A desktop robot arm needs 2,000 of these a year: the lever that takes the shoulder servo's torque and swings the elbow, 80 mm from the shaft. Along the line from shaft to elbow, the servo's nylon horn has a 7 mm hub at 0 and a 2 mm pointed screw at 11.5 mm, a 3 mm web brings tabs at 23 to 28.2 and 62 to 70 mm with an M3 screw at 36 mm, and an M3 elbow screw, on which the forearm turns, must be held firmly at 80 mm. The servo can stall at 0.18 N m, which is 2.25 N at the elbow.

The lever is a straight bar with round ends, laser-cut from 3 mm cast acrylic.

Its width follows from the horn's hub. The hub hole is 7.2 mm, and a 12 mm bar leaves 2.4 mm of sheet on each side. The horn's screw bites in a 1.6 mm pilot hole, so hub and screw together pass on the torque.

Bending is worst at that pilot. A stalled servo gives 2.25 N x 68.5 mm = 154 N mm there, and the section of about 72 mm³ sees 2.1 MPa, which is low for acrylic. The same width runs to the elbow without a taper.

The web's tabs enter slots 3.2 mm wide on the centre line, where bending stress is least, and its screw passes a 3.2 mm hole. At the elbow the hole is 2.6 mm, so the screw forms a thread and stays put while the forearm turns on it.

The part in CadQuery (millimetres):

```python
"""Driven lever."""

import cadquery as cq

T = 3.0  # cast acrylic sheet, bought between 2.9 and 3.1
PLAY = 0.2  # beside each moving link, under each pivot screw's head, and in each tab's slot
SLOT = T + PLAY
RUN_D = 3.2  # an M3 screw passes or runs here
BITE_D = 2.6  # an M3 screw forms its own thread here, which grips it and keeps a pivot's end play set
HORN_HUB_D = 7.0
HUB_HOLE_D = HORN_HUB_D + PLAY
HORN_SCREW_X = 11.5
HORN_PILOT_D = 1.6
LINK = 80.0
LEVER_W = 12.0
DRIVEN_TABS, DRIVEN_SCREW = [(23.0, 28.2), (62.0, 70.0)], 36.0


part = (
    cq.Workplane("XY")
    .center(LINK / 2, 0)
    .slot2D(LINK + LEVER_W, LEVER_W)
    .extrude(T)
    .faces(">Z")
    .workplane(origin=(0, 0, T))
    .pushPoints([(0, 0)])
    .hole(HUB_HOLE_D)
    .pushPoints([(HORN_SCREW_X, 0)])
    .hole(HORN_PILOT_D)
    .pushPoints([(DRIVEN_SCREW, 0)])
    .hole(RUN_D)
    .pushPoints([(LINK, 0)])
    .hole(BITE_D)
)

for start, end in DRIVEN_TABS:
    part = part.pushPoints([((start + end) / 2, 0)]).rect(end - start + PLAY, SLOT).cutThruAll()

result = part
```
